The upper front of a ballot box closes the case above the drawer and holds a turned oak funnel for the voter's hand. Take the middle of its lower edge, on the outer face, as datum. Two side walls, outer faces 107 mm left and right, have notches 10 mm deep with a 3 mm corner radius at the lower edge, and nail pilots 102 mm out at heights 8, 55, 102 and 149. The top lies on the upper edge at 158 mm, located by three 5 mm dowels, 80 mm apart about the middle and 5 mm back, which reach 18 mm down. The funnel's axis is 81 mm up; its spigot is 95.8 mm across and 10 mm long, with its grain along the axis, and the shoulder that seats on the outer face is 100 mm across. A voter may put 100 N on the funnel 55 mm ahead of the face. Wood moisture may rise 3 % after assembly. Yearly need: 200.

The notches set the outline and the thickness: 214 × 158 × 10 mm, in oak with level grain. The lower inner edge is rounded at 3 mm to bed in the notches' corners.

The funnel's hole needs care. The spigot swells in every direction, about 96 × 0.3 % × 3 = 0.9 mm, while the board swells only in height. So the hole is 96 mm high but 97 mm wide. With 100 N at the lip, the spigot's top pulls 100 × 55 / 96 = 57 N, which glue on 30 × 10 mm carries at 0.2 MPa.

Above the hole 29 mm of wood remains. The dowel holes go 19 mm down, so the middle one stops 10 mm short of it.

The router cuts hole, outline and eight 1.2 mm nail pilots in one setting. The pilots go right through, because nails this close to the ends would split oak. The dowel holes are drilled in a jig.

CAD program (OpenSCAD, mm):

```openscad
// Front. Inner face up.

$fn = 96;

HEIGHT = 240;
CASE_W = 214;
BASE_T = 12;
TOP_T = 11;
FRONT_T = 10;
OPENING_H = 59;
NOTCH_R = 3;  // the cutter's corner in the sides' notch, and the front's edge that lies in it
SIDE_H = HEIGHT - BASE_T - TOP_T;
FRONT_H = SIDE_H - OPENING_H;
DECK_Z = BASE_T + OPENING_H;
PIN_PILOT = 1.2;
PIN_INSET = 5;
PIN_START = 8;
PIN_PITCH = 47;
PIN_ROWS = 4;
PIN_X = CASE_W / 2 - PIN_INSET;
PIN_ZS = [for (i = [-1 : PIN_ROWS - 1]) OPENING_H + PIN_START + i * PIN_PITCH];  // above the base; the front has all but the lowest
FRONT_PINS = [for (s = [-1, 1], i = [1 : PIN_ROWS]) [s * PIN_X, PIN_ZS[i] - OPENING_H]];
DOWEL_D = 5;  // in the front's upper edge
DOWEL_L = 25;
DOWEL_IN_TOP = 7;
DOWEL_PITCH = 80;
DOWEL_HOLES = [for (i = [-1, 0, 1]) [i * DOWEL_PITCH, FRONT_T / 2]];
DOWEL_IN_FRONT = DOWEL_L - DOWEL_IN_TOP + 1;
FUNNEL_Z = 152;
SEAT_D = 96;
SEAT_SWELL = 1;  // the front's hole is wider along the grain, where only the spigot swells

eps = 0.01;

module panel() {
    rotate([90, 0, 90])
        linear_extrude(height = CASE_W, center = true)
            hull() {
                square([FRONT_H, FRONT_T - NOTCH_R]);
                translate([NOTCH_R, 0])
                    square([FRONT_H - NOTCH_R, FRONT_T]);
                translate([NOTCH_R, FRONT_T - NOTCH_R])
                    circle(r = NOTCH_R);
            }
}

module seat() {
    translate([0, FUNNEL_Z - DECK_Z, -eps])
        linear_extrude(height = FRONT_T + 2 * eps)
            hull()
                for (s = [-1, 1])
                    translate([s * SEAT_SWELL / 2, 0])
                        circle(d = SEAT_D, $fn = 256);
}

module front() {
    difference() {
        panel();
        seat();
        for (p = FRONT_PINS)
            translate([p[0], p[1], -eps])
                cylinder(d = PIN_PILOT, h = FRONT_T + 2 * eps);
        for (p = DOWEL_HOLES)
            translate([p[0], FRONT_H + eps, p[1]])
                rotate([90, 0, 0])
                    cylinder(d = DOWEL_D, h = DOWEL_IN_FRONT + eps);
    }
}

front();
```
